The screws that hold a robot's arm to its shoulder lie in a deep round well, open at the top. The well wants a lid that a technician can remove without hunting for fasteners.

- The well's mouth is 146 mm in diameter and 13 mm deep, measured from the arm's top face, with a 0.5 mm chamfer at its edge. At its floor a groove widens it to 148 mm over a height of 2.5 mm.
- The arm's round rim is 157.8 mm across at the top face, with a notch 16 mm wide and 2 mm deep at one place, cut through the rim into the well.
- The lid must stay on while the arm swings at 225°/s and stops hard, and come off with a flat blade.
- It keeps out dust and dropped screws; no other load.
- Visible part; dry workshop, 5 to 40 °C.
- Yearly need: 1,200.

The groove invites a snap fit, so lid and fastening become one ABS moulding. Four fingers, each 12 mm wide and 12.5 long, reach down into the well. A bead on each stands 0.5 mm beyond the well's wall and springs into the groove.

Bending a finger 0.5 mm at 11 mm from its root strains it about 1.5 × 1.8 × 0.5 / 11² = 1.1 %, which ABS takes repeatedly if the root is rounded. Sharp corners where the fingers meet the lid can double that strain and crack them, so each root has a radius of 0.5 mm on both sides; the chamfer on the well's edge leaves room for it. The fingers thin from 1.8 to 1.2 mm toward the tip. The bead's lower slope is 25° from the axis for easy fitting. Its upper slope is 40°, which holds more firmly, draws the lid down on the rim and still lets go under a blade in the notch.

The lid is 157 mm across, just inside the arm's edge, and about 2.2 mm thick. Its flat centre stands 5 mm above the arm's face, 2.8 mm higher than the top of the rim, which stiffens it. The mould parts under the rim, and a small slide forms each bead.

With the notch cut through into the well, the lid does not keep dust out there: a slot 16 mm wide and 2 mm high leads under it, and a finger behind it covers 12 mm of that at best. The arm's designer is therefore asked to end the notch 3 mm in from the arm's edge. The blade then still gets 2.6 mm under the lid, and 2.4 mm of flat rim closes the well.

CAD program (build123d, mm):

```python
"""Shoulder cap."""

import math
from types import SimpleNamespace as Sizes
from build123d import *

DRAFT = 1.5
CAP_SEAT_R = 73
CAP_SEAT_DEPTH = 13
CAP_R, CAP_T, CAP_CROWN = 78.5, 2.2, 5
CAP_BEAD, CAP_PLAY, CAP_GROOVE = 0.5, 0.15, (1, 2.5)  # the beads snap into a groove so deep and wide at the floor of the seat
CAP_FINGER = Sizes(count=4, width=12, length=12.5, root=1.8, tip=1.2, catch=40, lead=25)  # slopes from the axis: 50 N push the cap on, 90 N pull it off
CAP_ROOT_R = 0.5  # on both sides of each finger's root; the chamfer on the well's edge clears it


def corners(section):
    """The corners of a turned section, with its chamfers worked in."""
    points = []
    for k, (r, z, *cut) in enumerate(section):
        for other in (section[k - 1], section[(k + 1) % len(section)]) if cut else ():
            step = cut[0] / math.dist((r, z), other[:2])
            points.append((r + (other[0] - r) * step, z + (other[1] - z) * step))
        if not cut:
            points.append((r, z))
    return points


def turned(section):
    with BuildPart() as part:
        with BuildSketch(Plane.XZ):
            with BuildLine():
                Polyline(*corners(section), close=True)
            make_face()
        revolve(axis=Axis.Z)
    return part.part


def cap_finger():
    """The finger on the +x side; the slope of its bead lies on the groove's upper edge, and draws the cap down."""
    finger, r, crest, edge = CAP_FINGER, CAP_SEAT_R - CAP_PLAY, CAP_SEAT_R + CAP_BEAD, CAP_GROOVE[1] - CAP_SEAT_DEPTH
    catch, lead = (math.tan(math.radians(angle)) for angle in (finger.catch, finger.lead))
    low = edge - CAP_BEAD / catch
    with BuildPart() as part:
        add(turned([(r - finger.root, 0), (r - finger.tip, -finger.length), (crest - (finger.length + low) * lead, -finger.length), (crest, low), (r, edge + CAP_PLAY / catch), (r, 0)]))
        with BuildSketch(Plane.YZ):
            Trapezoid(finger.width, finger.length, 90 - DRAFT, rotation=180, align=(Align.CENTER, Align.MIN))
        extrude(amount=CAP_R, mode=Mode.INTERSECT)
    return part.part


with BuildPart() as cap:
    add(turned([(0, CAP_CROWN - CAP_T), (20, CAP_CROWN - CAP_T), (CAP_SEAT_R - 3, 0), (CAP_R, 0), (CAP_R - 0.04, CAP_T - 0.8), (CAP_R - 1, CAP_T), (20, CAP_CROWN), (0, CAP_CROWN)]))
    finger = cap_finger()
    with PolarLocations(0, CAP_FINGER.count):
        add(finger)
    # the fingers' roots are the only short arcs on the lid's flat underside
    fillet([edge for edge in cap.edges().filter_by(GeomType.CIRCLE) if abs(edge.center().Z) < 0.01 and edge.length < 2 * CAP_FINGER.width], CAP_ROOT_R)

result = cap.part
```
